An ion pump's electrical feedthrough can be changed on site. This part is the feedthrough's half of the gasket seal at the pump's port. Depths run down from the port flange's face.

- Seal on a CF16 copper gasket, with a knife edge 18.3 mm across.
- Turn freely in a separate bolt ring, which presses it upward. The ring is bored 21.4 mm to a depth of 4.5 mm, then 17.5 mm to 7.5 mm. Its wall also surrounds the gasket.
- Clear a 3 mm cable disc under the ring, bored 20 mm.
- Join a Kovar sleeve, 17.1 mm outside and 16.1 mm inside, whose end lies 12.5 mm down.
- Stay at least 3 mm from a central 7 mm rod at 7 kV.
- Hold ultra-high vacuum against 1 bar, also in a 350 °C bake.
- 400 are needed a year.

The part must bite copper at one end and join Kovar at the other, without the weld disturbing the knife edge. I turn it from 304L, which welds well and is harder than the gasket.

The disc is 21.3 mm across, so it turns in the ring with 0.05 mm a side. Its shoulder, 4.5 mm down, rests on the ring's step. The ring already encloses the gasket, so the disc has no rim of its own, and the knife edge's 20° flank runs straight out to the edge.

Below the disc, a stub of 17.1 mm matches the sleeve. It puts the weld 11.85 mm from the knife edge and 2 mm below the cable disc. Its wall is only 0.5 mm, because steel outgrows Kovar by about 12e-6 × 16.6 × 330 = 0.07 mm across in a bake, and a thin wall bends. 

The 16.1 mm bore leaves 4.55 mm to the live rod.

The part in CadQuery (millimetres):

```python
"""Feedthrough flange. The insert of a rotatable CF16. Its thin stub keeps the weld to the Kovar away from the knife edge."""

from math import radians, tan
import cadquery as cq

CF16_RECESS, CF16_KNIFE = 21.4, 18.3  # at the feedthrough
KNIFE_DEPTH, KNIFE_FLOOR, KNIFE_BACK, KNIFE_ANGLE = 0.65, 1.2, 0.2, 20
TURNED_PLAY = 0.1
INSERT_T = 4.5
INSERT_L = 12.5
LIP_T, BRAZE_GAP = 0.5, 0.05  # thin walls give where unlike materials meet
CERAMIC_D = 16
INSERT_D = CF16_RECESS - TURNED_PLAY
LIP_BORE = CERAMIC_D + 2 * BRAZE_GAP
SLEEVE_D = LIP_BORE + 2 * LIP_T

tip = CF16_KNIFE / 2
root = KNIFE_DEPTH + (INSERT_D / 2 - tip) * tan(radians(KNIFE_ANGLE))

result = (
    cq.Workplane("XZ")
    .polyline([
        (LIP_BORE / 2, -KNIFE_FLOOR),
        (tip - KNIFE_BACK, -KNIFE_FLOOR),
        (tip, -KNIFE_DEPTH),
        (INSERT_D / 2, -root),
        (INSERT_D / 2, -INSERT_T),
        (SLEEVE_D / 2, -INSERT_T),
        (SLEEVE_D / 2, -INSERT_L),
        (LIP_BORE / 2, -INSERT_L),
    ])
    .close()
    .revolve(360, (0, 0, 0), (0, 1, 0))
)
```
